A robot's foot grips a printed lattice only if its hooks slide freely. This part carries two hooks and guides the foot into the lattice; 40 a year.

Datum: middle of the sole, z up, y toward the foot's end, slider fully out.

- Rods: 4 mm, along y, at x = ±28.5, z = 11.5, free from y = 12.5 to 55. Stroke 12 mm; both ends are stops.
- Drive: a rod on a 4 mm upright pin at (0, 42), pushing at z = 11.4 from below z = 14.4, with 10 N.
- Hooks: 3 mm plates centred at x = ±32.5. Shanks stand at y = 42 from z = −3 to 34, narrowing from 12 to 6 mm. A 1.9 mm plate, the cheek, covers each shank. Tapping screws 2.2 x 13 go through both: (y 42, z 30), (y 38.5 and 45.5, z −10).
- Each hook is pulled down with 77 N at y = 65.
- Lattice: diamond openings, 42 mm a side, corners on the axes, centred at (±32.5, 32.5). Spokes lie 31.3 mm below the sole. Landing error 15 mm, with the slider in.
- Ceiling: z = 43; on some feet screw heads hang from it over the guides, down to z = 41.35.

Free sliding comes first. The rods offer 42.5 mm and the stroke takes 12, so the bores are 30.5 mm long and their ends are the stops. They are 4.3 mm wide and greased. Powder printing scatters by about 0.3 mm, which can take all of the 0.3 mm of play, so a bore left as printed can jam on its rod: a 4.3 mm drill goes through both before assembly and opens any that came out tight. The drive pushes in the middle, through an insert in a 12 x 8 mm beam just above rod height, so it hardly twists the slider.

The 77 N pull outside the bores presses the outer end on the rod with 77 x 40.5/30.5 = 102 N, right beside the rod's end support.

Each guide is 18 mm wide. Its outer corner then clears the diamond's struts by 0.8 mm. It tapers both ways to a point 30 mm down, 1.2 mm above the spokes, and leads the foot in.

PA12 powder printing makes beam, guides and bores in one piece. Each shank lies in a bed with 0.3 mm of room, so the screws place the hook, not the print.

CAD program (OpenSCAD, mm):

```openscad
// Slider. Two pointed guides on a beam, which is pushed in its middle and level with the rods; y = 0 in the middle of the guides, +y toward the foot's end.

$fn = 96;
eps = 0.01;

INSERT_D = 4;
FOOT_L = 124;
FOOT_WALL = 7;
DECK = 43;
WALL_Y = (FOOT_L - FOOT_WALL) / 2;
ROD_D = 4;
ROD_X = 28.5;
ROD_Z = 11.5;
SERVO_BLOCK_W = 25;
CRANK_T = 14;
STROKE = 12;
LEG_Y = 42;
LEG_W = 18;
LEG_IN = 22.5;
LEG_OUT = 31;
LEG_TIP = -30;
LEG_POINT = 14;
LEG_TOP = 39.5;
BEAM_W = 12;
BEAM_H = 8;
HOOK_T = 3.04;
HOOK_ROOT = -3;
HOOK_TOP = 34;
CHEEK_BOLTS = [[0, 30], [-3.5, -10], [3.5, -10]];
HOOK_PLAY = 0.3;  // round the shank in its printed bed; the three screws place the hook
FOOT_SERVO_TOP = 16.6;
FOOT_SERVO_HORN_T = 2;
CRANK_LOW = DECK - FOOT_SERVO_TOP + FOOT_SERVO_HORN_T - CRANK_T;  // the connecting rods lie under this, level with the guide rods

// the bores run from stop to stop, and are greased
inner = SERVO_BLOCK_W / 2 + STROKE - LEG_Y;
outer = WALL_Y - FOOT_WALL / 2 - LEG_Y;

module hook_shank(play = 0) {
    polygon([
        [-6 - play, HOOK_ROOT - eps], [6 + play, HOOK_ROOT - eps],
        [6 + play, HOOK_ROOT], [3 + play, HOOK_TOP + play],
        [-3 - play, HOOK_TOP + play], [-6 - play, HOOK_ROOT]
    ]);
}

// pointed below with rounded corners, square at the top
module guide_profile() {
    offset(r = 1) offset(delta = -1)
        polygon([
            [-LEG_W / 2, LEG_TOP], [-LEG_W / 2, LEG_TIP + LEG_POINT],
            [0, LEG_TIP - 1],
            [LEG_W / 2, LEG_TIP + LEG_POINT], [LEG_W / 2, LEG_TOP]
        ]);
    translate([-LEG_W / 2, 0]) square([LEG_W, LEG_TOP]);
}

// along y, from stop to stop
module rod_cylinder(r, extra = 0) {
    translate([ROD_X, outer + extra, ROD_Z])
        rotate([90, 0, 0])
            cylinder(r = r, h = outer - inner + 2 * extra);
}

module guide() {
    difference() {
        union() {
            difference() {
                translate([LEG_IN, 0, 0])
                    rotate([90, 0, 90])
                        linear_extrude(LEG_OUT - LEG_IN) guide_profile();
                // the point tapers across the foot too
                rotate([90, 0, 0])
                    linear_extrude(2 * LEG_W, center = true)
                        polygon([
                            [LEG_IN - eps, LEG_TIP + LEG_POINT - 2],
                            [LEG_IN - eps, LEG_TIP - 1],
                            [LEG_OUT - 1.5, LEG_TIP - 1],
                            [LEG_IN, LEG_TIP + LEG_POINT - 2]
                        ]);
            }
            // pad that beds the hook's shank and carries the cheek
            translate([LEG_OUT - eps, -(LEG_W - 2) / 2, HOOK_ROOT])
                cube([HOOK_T + eps, LEG_W - 2, HOOK_TOP + 2 - HOOK_ROOT]);
            rod_cylinder(ROD_D / 2 + 2.2);
        }
        rod_cylinder(ROD_D / 2 + 0.15, eps);  // a 4.3 mm drill goes through after printing
        translate([LEG_OUT, 0, 0])
            rotate([90, 0, 90])
                linear_extrude(HOOK_T + eps) hook_shank(HOOK_PLAY);
        translate([LEG_OUT, 0, ROD_Z])
            cube([3, 9.8, 3.4], center = true);  // no skin is left between bore and shank
        for (p = CHEEK_BOLTS)
            translate([LEG_IN - eps, p[0], p[1]])
                rotate([90, 0, 90])
                    cylinder(r = 0.85, h = LEG_OUT - LEG_IN + 2 * eps);
    }
}

module beam() {
    difference() {
        translate([-LEG_IN - eps, -BEAM_W / 2, CRANK_LOW])
            cube([2 * (LEG_IN + eps), BEAM_W, BEAM_H]);
        translate([0, 0, CRANK_LOW - eps])
            cylinder(d = INSERT_D, h = BEAM_H + 2 * eps);
    }
}

union() {
    guide();
    mirror([1, 0, 0]) guide();
    beam();
}
```
